A soccer robot carries each battery pack under its deck. This part holds one pack and comes out with it while the robot stands on its wheels.

Datum: deck underside, middle of the pack; x and y square to the pack; outward is the diagonal toward +x +y.
- Pack: 95 x 95 x 70 mm, 1.05 kg, outward corner cut off by 19 mm. It must fit one way only.
- A foam pad on the deck presses the pack down with 70 N when its top is 5.5 mm below the deck.
- Deck studs at (-60, -7) and (-7, -60): shoulder 5.5 mm, 1.6 mm long; head 9 mm, 2.5 mm high.
- M4 thumb screws come down through the deck at (60, 12) and (12, 60).
- Motors begin at x = -83 and y = -83; the rim is 79 mm outward.
- Floor 92 mm below; keep 10 mm clear.
- Removal: outward, down to the floor, then out below ties 77.8 mm above it.
- 12 a year.

The box has to locate the pack, hang from four points and let go without tools. I fold it from one laser-cut blank of 1.5 mm 5052-H32, which takes tight bends and needs no tooling.

Outside it is 100 mm square, so the 95 mm pack has 1 mm of play on each side. A fifth wall crosses the outward corner and refuses a pack turned the wrong way.

The box is 77 mm high overall. That puts the pack's top 5.5 mm under the deck and leaves 15 mm to the floor. Set down on the floor, the box passes 0.8 mm under the ties, which is tight.

Four ears fold outward against the deck. The inner two have keyholes: 8 mm of outward travel brings a 9.8 mm opening over each 9 mm stud head. The 1.6 mm shoulder leaves the sheet 0.1 mm of play. The outer two ears have 5.4 mm holes for M4 clinch nuts, because 1.5 mm sheet is too thin for a thread.

The part in CadQuery (millimetres):

```python
"""Battery box. z = 0 is the underside of its floor, 77 mm below the deck's underside; x and y start at the middle of the pack."""

from math import sqrt
import cadquery as cq

DECK_Z, DECK_T = 100, 8
DECK_UNDER = DECK_Z - DECK_T
BOX_OUT, BOX_IN, BOX_TIP, BOX_Z, BOX_T, BOX_R = 154, 54, 205, 15, 1.5, 1.5
BOX_SIDE, BOX_MIDDLE = BOX_OUT - BOX_IN, (BOX_OUT + BOX_IN) / sqrt(2)
BOX_EAR_W, BOX_EAR_HOLE, BOX_EAR_AT, BOX_EAR_L = 36, 10, (12, -7), (17, 24)  # the outer and the inner ears
BOX_UNHOOK, BOX_TIP_TOP = 8, 85  # a box slides outward off its studs, sinks to the floor and comes out under the bumper
STUD_HEAD = 9
STUD_SHOULDER = 5.5
CLINCH = {3: (4.2, 6.3, 1.5), 4: (5.4, 7.9, 2), 5: (6.4, 8.7, 2)}  # hole, diameter, height

OUTER_EARS, INNER_EARS = (
    [(s * (BOX_SIDE / 2 + BOX_EAR_HOLE), at), (at, s * (BOX_SIDE / 2 + BOX_EAR_HOLE))]
    for s, at in zip((1, -1), BOX_EAR_AT)
)

half, high, bend = BOX_SIDE / 2, DECK_UNDER - BOX_Z, BOX_T + BOX_R
tip = BOX_TIP - BOX_MIDDLE
flat, cut = half - bend, (tip - bend) * sqrt(2) - half + bend

box = (
    cq.Workplane("XY")
    .polyline([(-flat, -flat), (flat, -flat), (flat, cut), (cut, flat), (-flat, flat)])
    .close()
    .extrude(BOX_T)
)

short = (flat - cut) / sqrt(2)
outer, inner = zip(BOX_EAR_AT, BOX_EAR_L)
for angle, reach, start, end, hand, ear in (
    (0, half, -flat, cut, 1, outer),
    (45, tip, -short, short, 0, None),
    (90, half, -cut, flat, -1, outer),
    (180, half, -flat, flat, -1, inner),
    (270, half, -flat, flat, 1, inner),
):
    top = high - bend if ear else BOX_TIP_TOP - BOX_Z
    wall = (
        cq.Workplane("XZ", origin=(0, end - 0.3, 0))
        .moveTo(reach - bend, 0)
        .radiusArc((reach, bend), -bend)
        .lineTo(reach, top)
        .lineTo(reach - BOX_T, top)
        .lineTo(reach - BOX_T, bend)
        .radiusArc((reach - bend, BOX_T), BOX_R)
        .close()
        .extrude(end - start - 0.6)
    )
    box = box.union(wall.rotate((0, 0, 0), (0, 0, 1), angle))
    if ear:
        flange = (
            cq.Workplane("XZ", origin=(0, hand * ear[0], 0))
            .moveTo(reach, top)
            .radiusArc((reach + BOX_R, high - BOX_T), BOX_R)
            .lineTo(reach + ear[1], high - BOX_T)
            .lineTo(reach + ear[1], high)
            .lineTo(reach + BOX_R, high)
            .radiusArc((reach - BOX_T, top), -bend)
            .close()
            .extrude(BOX_EAR_W / 2, both=True)
        )
        box = box.union(flange.rotate((0, 0, 0), (0, 0, 1), angle))

# keyholes for the studs
keyhole = (
    cq.Workplane("XY")
    .moveTo(BOX_UNHOOK / 2, 0)
    .slot2D(BOX_UNHOOK + STUD_SHOULDER + 0.5, STUD_SHOULDER + 0.5)
    .extrude(BOX_T)
    .union(cq.Workplane("XY").moveTo(BOX_UNHOOK, 0).circle(STUD_HEAD / 2 + 0.4).extrude(BOX_T))
    .rotate((0, 0, 0), (0, 0, 1), -135)
)
for x, y in INNER_EARS:
    box = box.cut(keyhole.translate((x, y, high - BOX_T)))

nut_holes = (
    cq.Workplane("XY", origin=(0, 0, high - BOX_T))
    .pushPoints(OUTER_EARS)
    .circle(CLINCH[4][0] / 2)
    .extrude(BOX_T)
)
box = box.cut(nut_holes)

result = box
```
